Two brush halves of a pool robot meet at a fixed support in the middle, and this piece carries the inner end of one half there. With z = 0 at the end of the brush tube and z pointing into it, the tube's bore is a hexagon 24 mm across flats. The support's face is at z = −3, and its bore of 14.3 to 14.4 mm, which a lead-in 0.5 mm deep opens to 15.4 mm at the face, runs through to the other half, whose own end piece takes everything beyond z = −10. The brush turns at up to 100 rpm in sandy pool water; a jam at its inner end presses with about 120 N sideways. A sleeve 38 mm across sits on the tube and must stay there. 80,000 pieces a year are needed.

The journal has only 7 mm of depth to itself, so I check it first. It is 14 mm across and bears on 5.5 mm of its length: 120 / (14 × 5.5) = 1.6 MPa of bearing pressure, which wet acetal bears easily. It ends 0.5 mm short of the middle, so the two halves never touch.

A 49 mm flange holds the sleeve on the tube and stands 0.3 mm off the support's face.

The other end is a hexagon pressed 16 mm into the tube, 0.04 mm over its bore, with a tapered tip to start it. A groove round its root leaves room for a radius under the tube's end.

The piece is moulded, and hollow from the tube side so that the thick middle does not sink. The hollow stops 2.5 mm before the journal's end and keeps it closed.

The part in CadQuery (millimetres):

```python
"""Brush plug. The inner end of a brush half, which runs in the centre support; z = 0 at the tube's end."""

import math
import cadquery as cq

WALL = 3
INSIDE_R = WALL / 2
BRUSH_IN = 10
END_D = 50
TUBE_HEX, TUBE_WALL, PLUG_D = 28, 2, 14


def polar(radius, degrees):
    return radius * math.cos(math.radians(degrees)), radius * math.sin(math.radians(degrees))


def hexagon(flats, radius):
    corners = [polar(flats / math.sqrt(3), 60 * k) for k in range(6)]
    return cq.Sketch().polygon(corners + corners[:1]).vertices().fillet(radius)


def hex_plug():
    """A hexagon that is pressed into a brush tube, with a lead-in."""
    inner = TUBE_HEX - 2 * TUBE_WALL + 0.04
    sections = [
        hexagon(inner - 2 * inset, 1.5 - inset).moved(cq.Location(cq.Vector(0, 0, z)))
        for z, inset in ((0, 0), (7, 0), (15, 0.2), (16, 0.7))
    ]
    return cq.Workplane("XY").placeSketch(*sections).loft(ruled=True)


def plug_relief():
    """A groove round the hexagon's root, which gives room for a radius under the tube's end."""
    inner = TUBE_HEX - 2 * TUBE_WALL + 0.04
    core = cq.Workplane("XY").placeSketch(hexagon(inner, 1.5)).extrude(-0.7)
    return (
        cq.Workplane("XY")
        .placeSketch(hexagon(inner + 2, 2.5))
        .extrude(-0.7)
        .cut(core)
        .faces("<Z")
        .edges()
        .fillet(0.45)
    )


r = PLUG_D / 2
end = (
    cq.Workplane("XZ")
    .polyline([
        (0, 0), (END_D / 2 - 0.5, 0), (END_D / 2 - 0.5, -1.7), (END_D / 2 - 1.5, -2.7), (r, -2.7), (r - 0.1, 1 - BRUSH_IN),
        (r - 0.6, 0.5 - BRUSH_IN), (0, 0.5 - BRUSH_IN),
    ])
    .close()
    .revolve(360, (0, 0, 0), (0, 1, 0))
    .edges(cq.selectors.RadiusNthSelector(2))
    .fillet(0.7)  # inside the lead-in of the support
)

# the bore, with its two floors rounded
bore = (
    cq.Workplane("XZ")
    .polyline([(0, 17), (9.7, 17), (9.4, 0), (r - 2.4, 0), (r - 2.6, 3 - BRUSH_IN), (0, 3 - BRUSH_IN)])
    .close()
    .revolve(360, (0, 0, 0), (0, 1, 0))
    .edges(cq.selectors.RadiusNthSelector(0) + cq.selectors.RadiusNthSelector(2))
    .fillet(INSIDE_R)
)

result = end.union(hex_plug()).cut(bore).cut(plug_relief())
```
